- Joins a truck's hollow steering column to the torque sensor below it.
- Datum: the sensor's top face, on its axis. The sensor is 110 mm across, with a centring recess of 80 mm, 6 deep, and ten M5 threads on a 97 mm circle.
- The column is a steel tube, 75 mm outside and 67 inside, welded on above.
- Cables pass through the middle and need a 56 mm bore.
- Load: someone leaning on the handle gives 250 N m of bending, or 150 N m of twist.
- A hex key must reach the screws from above, beside the column.
- Indoors. 300 a year.

Both neighbours have to share one axis, so the flange centres each of them. A spigot of 79.96 mm, 5 long, enters the sensor's recess. A pilot of 66.6 mm, 4 high, holds the tube straight for welding. The part is all diameters, so it is turned, from thick S355 tube because the 56 mm bore would waste a solid bar. S355 also welds readily to the column.

The disc between them is 110 mm across and 8 thick. Bending loads the hardest-pulled screw with 4 × 250 / (10 × 0.097) = 1.0 kN, which is light for an M5.

An M5 head is 8.5 mm wide, so on the 97 mm circle it stays 6.7 mm off the column. That leaves room for the weld and the key. The bore's edges are chamfered by 1 mm where the cables pass.

CAD program (build123d, mm):

```python
"""Column flange."""

import math
from build123d import *

CLEAR = {3: 3.4, 4: 4.5, 5: 5.5, 6: 6.6, 8: 9, 10: 11}
RING_HUB_D = 110
COLUMN_BORE = 56
SLEW_BORE = 80
SLEW_INNER_PCD = 97
SLEW_SCREWS = 10
COLUMN_D = 75
COLUMN_WALL = 4
COLUMN_FLANGE_T = 8


def polar(r, degrees, origin=(0, 0)):
    return origin[0] + r * math.cos(math.radians(degrees)), origin[1] + r * math.sin(math.radians(degrees))


def ring(diameter, count, start=0):
    return [polar(diameter / 2, start + k * 360 / count) for k in range(count)]


def turned(profile):
    """A solid of revolution about z, from its corners (diameter, z) or (diameter, z, chamfer)."""
    with BuildPart() as solid:
        with BuildSketch(Plane.XZ) as section:
            with BuildLine():
                Polyline([(c[0] / 2, c[1]) for c in profile], close=True)
            make_face()
            for d, z, *edge in profile:
                if edge:
                    chamfer(section.vertices().sort_by_distance((d / 2, z, 0))[0], edge[0])
        revolve(axis=Axis.Z)
    return solid.part


pilot = COLUMN_D - 2 * COLUMN_WALL - 0.4
with BuildPart() as flange:
    add(turned([(COLUMN_BORE, -5, 1), (SLEW_BORE - 0.04, -5, 0.8), (SLEW_BORE - 0.04, 0), (RING_HUB_D, 0), (RING_HUB_D, COLUMN_FLANGE_T, 0.5), (pilot, COLUMN_FLANGE_T),
                (pilot, COLUMN_FLANGE_T + 4, 0.8), (COLUMN_BORE, COLUMN_FLANGE_T + 4, 1)]))
    with Locations(*ring(SLEW_INNER_PCD, SLEW_SCREWS)):
        Hole(CLEAR[5] / 2)

result = flange.part
```
